When a customer unfolds an arm of our quadcopter it should click and stay. Design the spring piece for that. One shape must serve all four arms, left and right, so it will be used either way up; that makes 400,000 a year.

Datum: the hinge axis, at the piece's mid-height. The arm's hub is round, radius 5.75 mm, and has V notches with flanks 35° from the radius. A 0.7 mm nose radius seats in them 5.05 mm from the axis, on +y. The notches run from z −2.6 to +2.3.

The body offers an upright key, 4.6 × 3.2 mm with 0.6 mm corner radii, centred at x 14.4, y 6.85, with its long side along x. The piece may fill z −3.1 to +3.3 there. No screw will hold it, so it must grip the key.

With the hinge's own friction it should take about 3 N to move the pod, which is 85 mm from the axis on a front arm and 66.5 mm on a rear one. It must not rattle when seated.

The spring bends every time the arm is folded, so I choose acetal, which recovers well and slides quietly on the hub. It is moulded with the leaf and its eye in one piece.

The leaf is 11 mm long and 6.2 mm high, and tapers from 1.9 mm at the root to 1.2 mm at the tip. Drawn free, the nose reaches 4.70 mm from the axis. In the notch it is therefore pushed back 0.35 mm, which takes up the rattle; on the hub's round it is pushed back 1.05 mm. A leaf 1.9 mm thick throughout would strain by 1.5 × 1.9 × 1.05 / 11² = 2.5% at the root, and the taper brings that down.

The eye is 0.09 mm tight on the key and has 1.1 mm walls. Parting it at mid-height makes both faces alike, so it works either way up. The nose is 4.6 mm high with small lead-ins, so the arm's edge can't catch on it. The 3 N is to be tested.

The part in CadQuery (millimetres):

```python
"""Detent. A tapered acetal leaf on a keyed eye, drawn free; the origin is on the hinge's axis. Turned over, it serves the other side."""

import cadquery as cq

THIN = 1.1
FINE = 0.5
FIRM = 0.09
DETENT_H = 6.2
LEAF_Y = 5.9
LEAF_L = 11
LEAF_ROOT = 1.9
LEAF_TIP = 1.2
NOSE_R = 0.7
NOSE_H = 4.6
NOSE_SEAT = 5.05
PRELOAD = 0.35
KEY_L, KEY_W = 4.6, 3.2

KEY_X, KEY_Y = LEAF_L + THIN + KEY_L / 2, LEAF_Y + LEAF_ROOT / 2


def key_plan(more=0):
    return cq.Sketch().rect(KEY_L + 2 * more, KEY_W + 2 * more).vertices().fillet(0.6 + more)


tip, half = NOSE_SEAT - PRELOAD, NOSE_H / 2

leaf = (
    cq.Workplane("XY")
    .polyline([
        (-NOSE_R - 0.1, LEAF_Y),
        (LEAF_L + 0.5, LEAF_Y),
        (LEAF_L + 0.5, LEAF_Y + LEAF_ROOT),
        (-NOSE_R - 0.1, LEAF_Y + LEAF_TIP),
    ])
    .close()
    .extrude(DETENT_H / 2, taper=FINE)
)
eye = cq.Workplane("XY", origin=(KEY_X, KEY_Y, 0)).placeSketch(key_plan(THIN)).extrude(DETENT_H / 2, taper=FINE)
key = cq.Workplane("XY", origin=(KEY_X, KEY_Y, 0)).placeSketch(key_plan(-FIRM / 2)).extrude(DETENT_H / 2, taper=-FINE)
nose = (
    cq.Workplane("XY")
    .moveTo(-NOSE_R, tip + NOSE_R)
    .threePointArc((0, tip), (NOSE_R, tip + NOSE_R))
    .lineTo(NOSE_R, LEAF_Y + 0.5)
    .lineTo(-NOSE_R, LEAF_Y + 0.5)
    .close()
    .extrude(half, taper=FINE)
)
lead_in = (
    cq.Workplane("YZ", origin=(-1, 0, 0))
    .polyline([(tip - 0.2, half - 1), (tip + 0.6, half), (tip - 0.2, half)])
    .close()
    .extrude(2)
)

# the upper half, then its mirror image below
result = leaf.union(eye).union(nose).cut(key).cut(lead_in).mirror("XY", union=True)
```
